- Carries a wearer's raised arm from a cuff to a shoulder lock, and holds the lock's release.
- Datum: shoulder axis; x along the arm, y up. Sizes in mm.
- Lock: a 51 flange turns at the datum. The housing behind takes M4 at (−17, 35), (−18, −27), (59, −6), (59, 21), (59, 36), with 4 mm dowels at (32.9, 34.5), (49.0, −9.4). Pawl pivots of 6 mm pass at (5.5, 36), (31.5, −22) and are screwed into the housing, so their holes must lie true within 0.05.
- Cuff carrier behind: M5 at x = 199 and 225, y = 4.5 and 18.5.
- Release block behind: M4 at (275, −16), (275, −6); dowel 4 mm at (296, 3); bush flange 15 mm at (289, −10). Its step reaches up to y = −22 under the link's lower edge. Ball plunger M5 at (305, 20).
- Loads: 112 N downward at x = 224, or 135 N at x = 185, both 91 inboard; 100 N on the release, up to 114 inboard.
- Rain. 20 a year, both sides.

The cuff hangs 91 mm inboard, so twist decides the thickness: 112 N × 0.091 m = 10.2 N m. A plate 54 mm deep and 4 mm thick sees 3 × 10,200 / (54 × 16) = 35 MPa, or 43 MPa with the load at x = 185. Over the free 130 mm between lock and carrier it turns by 2.5°. At 3 mm it would turn by 6°.

The nose is twisted harder: 100 N on the release, 114 mm inboard, makes 11.4 N m. Where the release block is screwed on, the nose is only 24 mm deep, and the two M4 holes leave 16 mm of it, which see 3 × 11,400 / (16 × 16) = 134 MPa. 6061-T6 yields in shear at about 160 MPa, which a 3 mm nose would far exceed, with 238 MPa.

A flat plate can be laser-cut from 6061-T6. The laser leaves out the pivot and dowel holes, since a reamer would follow its cut. A CNC mill then drills and reams them in one clamping, the pivots' holes true within 0.05 mm, and taps the threads. Turned over, the same plate serves the other arm.

Round the lock it widens to cover the housing, with a 52.5 mm hole for the flange. The pivots fit closely in 6.03 mm holes, since they carry the pawls' load. The lock's dowel holes are 4.1 mm, to allow for scatter in their distance.

At the far end a narrower nose carries the release and rises to a lug for the plunger. Its root is rounded to 11 mm against the push on the release. A 17 × 36 mm window beyond the cuff screws saves mass.

CAD program (build123d, mm):

```python
"""Arm link. Its nose rises behind the lever to a lug for the ball plunger."""

from math import asin, atan2, copysign, cos, degrees, hypot, pi, radians, sin
from build123d import *

BUSH_FLANGE = 15
DOWEL_D = 4
DOWEL_SLIP = 4.1  # a pair of dowels is pressed into one piece, and has room in the other for the scatter of its distance
LINK_T = 4
FLANGE_ROOM = 52.5
LOCK_BACK, LOCK_FRONT, LOCK_LOW, LOCK_HIGH, LOCK_ROUND = -25, 65, -34, 42, 32
LINK_LOW, LINK_HIGH, LINK_END, NOSE_LOW, NOSE_END, NOSE_ROOT_R = -20, 34, 268, -22, 301, 11
LOCK_SCREWS = [(-17, 35), (-18, -27), (59, -6), (59, 21), (59, 36)]
PIVOT_HOLE = 6.03
PAWL_BOSS_R = 6
PUSH_PIVOT, PUSH_TOOTH, PUSH_EYE, PUSH_EYE_R = (5.5, 36), 40, (29, 19), 4.2
HOOK_PIVOT = (31.5, -22)
HOOK_EYE = (42, 2)
HOOK_EYE_R = 4.5
PUSH_LIFT, HOOK_LIFT = 19, 12  # degrees of lift at which each pawl meets its dowel; the release lifts them only 17 and 10
LEVER_PIVOT = (289, -10)
LEVER_ANGLE = 62
DETENT_AT = 34
DETENT_LUG_R = 6.5
PLUNGER_D = 5
SPRING_BLOCK_X = 275
BLOCK_DOWEL, STEP_PLAY = (296, 3), 0.2  # this dowel and the step locate the block on the link
SPRING_BLOCK_SCREWS = (-16, -6)
CUFF_COLUMNS, CUFF_ROWS = (199, 225), (4.5, 18.5)
CUFF_SCREWS = [(x, y) for x in CUFF_COLUMNS for y in CUFF_ROWS]
LINK_WINDOW, LINK_WINDOW_AT = (17, 36), (245.5, 10)  # lightens the link between the cuff screws and the nose, which a push on the release twists


def polar(r, angle):
    return r * cos(radians(angle)), r * sin(radians(angle))


def heading(a, b):
    """Direction of the tangent from circle a to circle b, each (x, y, radius); a negative radius is passed clockwise."""
    return atan2(b[1] - a[1], b[0] - a[0]) + asin((a[2] - b[2]) / hypot(b[0] - a[0], b[1] - a[1]))


def touch(circle, way):
    return circle[0] + circle[2] * sin(way), circle[1] - circle[2] * cos(way)


def sweep_round(circle, come, go):
    return (go - come) % (2 * pi) if circle[2] > 0 else -((come - go) % (2 * pi))


def outline(circles):
    """A face whose edge runs anticlockwise round the circles; those of negative radius are inside corners."""
    edges = []
    for before, this, after in zip(circles[-1:] + circles[:-1], circles, circles[1:] + circles[:1]):
        come, go = heading(before, this), heading(this, after)
        if this[2]:
            edges.append(Edge.make_three_point_arc(touch(this, come), touch(this, come + sweep_round(this, come, go) / 2), touch(this, go)))
        edges.append(Edge.make_line(touch(this, go), touch(after, go)))
    return Face(Wire(edges))


def rounded(corners):
    """A face from its corners (x, y, radius), anticlockwise."""
    circles = []
    for before, (x, y, r), after in zip(corners[-1:] + corners[:-1], corners, corners[1:] + corners[:1]):
        back, on = (Vector(p[0] - x, p[1] - y).normalized() for p in (before, after))
        centre = Vector(x, y) + (back + on) * (r / back.cross(on).length)
        circles.append((centre.X, centre.Y, copysign(r, on.cross(back).Z)))
    return outline(circles)


PUSH_BACK = ((*PUSH_EYE, PUSH_EYE_R), (*polar(24, PUSH_TOOTH + 17), 14))  # each pawl's straight back runs from one circle to the other
HOOK_BACK = ((*HOOK_PIVOT, PAWL_BOSS_R), (*HOOK_EYE, HOOK_EYE_R))


def pawl_stop(back, along, pivot, lift):
    """Where the dowel stands that the lifted pawl meets, so far along its back."""
    way, (x, y, r) = heading(*back), back[0]
    seated = Vector(touch((x, y, r + DOWEL_D / 2), way)) + Vector(polar(along, degrees(way)))
    return tuple(Vector(pivot) + (seated - Vector(pivot)).rotate(Axis.Z, lift))[:2]


LINK_DOWELS = [pawl_stop(PUSH_BACK, 3, PUSH_PIVOT, PUSH_LIFT), pawl_stop(HOOK_BACK, 20, HOOK_PIVOT, -HOOK_LIFT)]  # they locate the link on the housing too


def lock_outline():
    with BuildSketch() as plate:
        add(rounded([(LOCK_BACK, LOCK_LOW, 3), (LOCK_FRONT, LOCK_LOW, 3), (LOCK_FRONT, LOCK_HIGH, 3), (LOCK_BACK, LOCK_HIGH, 3)]))
        Circle(LOCK_ROUND)
        fillet([v for v in plate.vertices() if abs(hypot(v.X, v.Y) - LOCK_ROUND) < 1e-3], 8)
    return plate.sketch


LEVER_LINE = Pos(*LEVER_PIVOT) * Rot(0, 0, LEVER_ANGLE)  # x up the lever
DETENT = (LEVER_LINE * Pos(DETENT_AT, 0)).position

face, end = lock_outline(), DETENT_AT + DETENT_LUG_R
lug = [(*tuple((LEVER_LINE * Pos(along, side * DETENT_LUG_R)).position)[:2], 6) for along, side in ((13, -1), (end, -1), (end, 1), (11, 1))]
with BuildPart() as link:
    with BuildSketch():
        add(face)
        add(rounded([(40, LINK_LOW, 0), (125, LINK_LOW, 200), (224, -29, 8), (233, NOSE_LOW + STEP_PLAY, 4), (NOSE_END, NOSE_LOW + STEP_PLAY, 11), *lug,
                     (LINK_END + 2, -1, NOSE_ROOT_R), (LINK_END, LINK_HIGH, 5), (40, LINK_HIGH, 0)]))
        fillet([v for v in vertices() if abs(v.X - LOCK_FRONT) < 1e-3 and min(abs(v.Y - LINK_LOW), abs(v.Y - LINK_HIGH)) < 1e-3], 2)
        Circle(FLANGE_ROOM / 2, mode=Mode.SUBTRACT)
        with Locations(*LOCK_SCREWS):
            Circle(2.25, mode=Mode.SUBTRACT)
        with Locations(PUSH_PIVOT, HOOK_PIVOT):
            Circle(PIVOT_HOLE / 2, mode=Mode.SUBTRACT)
        with Locations(LEVER_PIVOT):
            Circle(BUSH_FLANGE / 2 + 0.3, mode=Mode.SUBTRACT)
        with Locations(DETENT):
            Circle(PLUNGER_D / 2, mode=Mode.SUBTRACT)  # M5
        with Locations(*LINK_DOWELS):
            Circle(DOWEL_SLIP / 2, mode=Mode.SUBTRACT)
        with Locations(BLOCK_DOWEL):
            Circle(DOWEL_D / 2, mode=Mode.SUBTRACT)
        with Locations(LINK_WINDOW_AT):
            RectangleRounded(*LINK_WINDOW, 6, mode=Mode.SUBTRACT)
        with Locations(*CUFF_SCREWS):
            Circle(2.75, mode=Mode.SUBTRACT)
        with Locations(*[(SPRING_BLOCK_X, y) for y in SPRING_BLOCK_SCREWS]):
            Circle(2, mode=Mode.SUBTRACT)  # M4
    extrude(amount=LINK_T / 2, both=True)

result = link.part
```
